- Clamps the inner rings of a ball screw's thrust bearings and must not work loose.
- Datum: the end face of the bearing stack, a spacer with 17 mm outside and 12.1 mm bore.
- Shaft: M12 x 1 thread, reaching 9.5 mm out from that face.
- Next neighbour: a coupling hub, 34 mm across, starts 16 mm from the face.
- Round the nut is a trough of 45 mm diameter, open at the top for tools.
- Load: the bearing preload plus 694 N of thrust in service, 2.08 kN at the motor's peak. It reverses with every stroke, at up to 3,000 rpm.
- It is set once and then locked; a repair shop must be able to release it without harming the thread.
- 500 a year.

Reversing thrust and a fine thread call for a nut whose face is square to its thread. Tapping and facing in one chucking give that, so it is turned, from 19 mm square C45 bar.

- Square bar leaves four flats for an ordinary 19 mm spanner, with no milling. The corners are turned to 22 mm.
- Length 8 mm: eight turns of thread, with 1.5 mm of shaft thread left over. At 2.08 kN the mean shear is 2,080 / (π x 12 x 8 / 2) = 14 N/mm².
- Locking: one radial M4 hole for a brass-tipped set screw, which does not bruise the shaft's thread. It sits in a corner, where there are 5 mm of metal against 3.5 mm in the middle of a flat.
- It is blackened against rust.

The part in build123d (millimetres):

```python
"""Locknut."""

from build123d import *

LEAD_IN = 0.5
JOURNAL_D = 12
LOCKNUT_D, LOCKNUT_AF, LOCKNUT_L = 22, 19, 8
ON = (Align.CENTER, Align.CENTER, Align.MIN)
UNDER = (Align.CENTER, Align.CENTER, Align.MAX)


def blind_hole(d, depth):
    Cylinder(d / 2, depth, align=UNDER, mode=Mode.SUBTRACT)


with BuildPart() as nut:
    Cylinder(LOCKNUT_D / 2, LOCKNUT_L, align=ON)
    chamfer(nut.edges().filter_by(GeomType.CIRCLE), LEAD_IN)
    Box(LOCKNUT_AF, LOCKNUT_AF, LOCKNUT_L, align=ON, mode=Mode.INTERSECT)
    Hole(JOURNAL_D / 2)
    with Locations(Rot(0, 0, 45) * Plane((LOCKNUT_D / 2, 0, LOCKNUT_L / 2), z_dir=(1, 0, 0)).location):  # the lock screw sits in a corner
        blind_hole(4, LOCKNUT_D / 2)

result = nut.part
```
